Launch rails for a small aircraft are taken off their legs for transport. At the upper end, a pair of these plates joins each leg to its rail, one on either side. Datum: the rail's top face on the leg's centreline; y forward along the rail, z up.

- Rail and leg are 25.4 mm square tubes. The leg starts under the rail and runs square to it.
- The rail ends at y 36. The aircraft's wing slides along its top, so nothing may stand above z 0.
- The rail must come off with spanners; the plates stay on the leg. M6 bolts and 4.8 mm blind rivets are in use on the launcher.
- A tow line pulls each leg forward with 150 N at z -324. The joint should hold this even when the foot has no grip.
- Outdoor use, frequent assembly.
- 4,800 a year.

The joint has to resist turning: 150 N x 311 mm is 47 N m at the rail. Bolts close together would see high forces, so I put two M6 holes 104 mm apart along the rail. Each bolt then takes 450 N, shared by two plates, and bears on a 3.04 mm plate at about 12 MPa.

The rail ends soon after the leg, so the plate reaches 142 mm back and only 16 mm forward. Below the rail it tapers down the leg to z -96. There, two rivets 50 mm apart fix it without play, at about 400 N each, and a third M6 bolt passes between them. Riveted to the leg, two plates form a fork that the rail drops into.

The upper edge stays 0.5 mm under the rail's top, clear of the wing. The plate is laser-cut from 5052-H32 sheet, which needs no paint, with 3 mm corners, and tumbled because people handle it.

CAD program (build123d, mm):

```python
"""Front cheek plate."""

from build123d import *

TUBE = 25.4
RIVET_HOLE = 4.9
PLATE_THICK, PLATE_DEPTH, LEG_BOLT_Z, BOLT_HOLE = 3.04, 96, -70, 6.6
PLATE_KNEE, BOLT_EDGE, BOLT_PITCH = 65, 13, 104
FRONT_PLATE = (-142, 16)
PLATE_RIVETS_Z = (-36, -86)  # they fix each cheek plate to its leg without play


def plate_bolts(ends):
    """(y, z) from the leg's line on the rail's top: two through the rail, one through the leg."""
    return [(ends[0] + BOLT_EDGE, -TUBE / 2), (ends[0] + BOLT_EDGE + BOLT_PITCH, -TUBE / 2), (0, LEG_BOLT_Z)]


ends = FRONT_PLATE

rear, front = ends
with BuildPart() as plate:
    with BuildSketch(Plane.YZ) as outline:
        Polygon((rear, -0.5), (rear, -TUBE), *[(-PLATE_KNEE, -TUBE)] * (rear < -PLATE_KNEE), (-TUBE / 2, -PLATE_DEPTH), (TUBE / 2, -PLATE_DEPTH), (front, -TUBE), (front, -0.5), align=None)
        fillet(outline.vertices(), 3)
        with Locations(*plate_bolts(ends)):
            Circle(BOLT_HOLE / 2, mode=Mode.SUBTRACT)
        with Locations(*[(0, z) for z in PLATE_RIVETS_Z]):
            Circle(RIVET_HOLE / 2, mode=Mode.SUBTRACT)
    extrude(amount=PLATE_THICK / 2, both=True)

result = plate.part
```
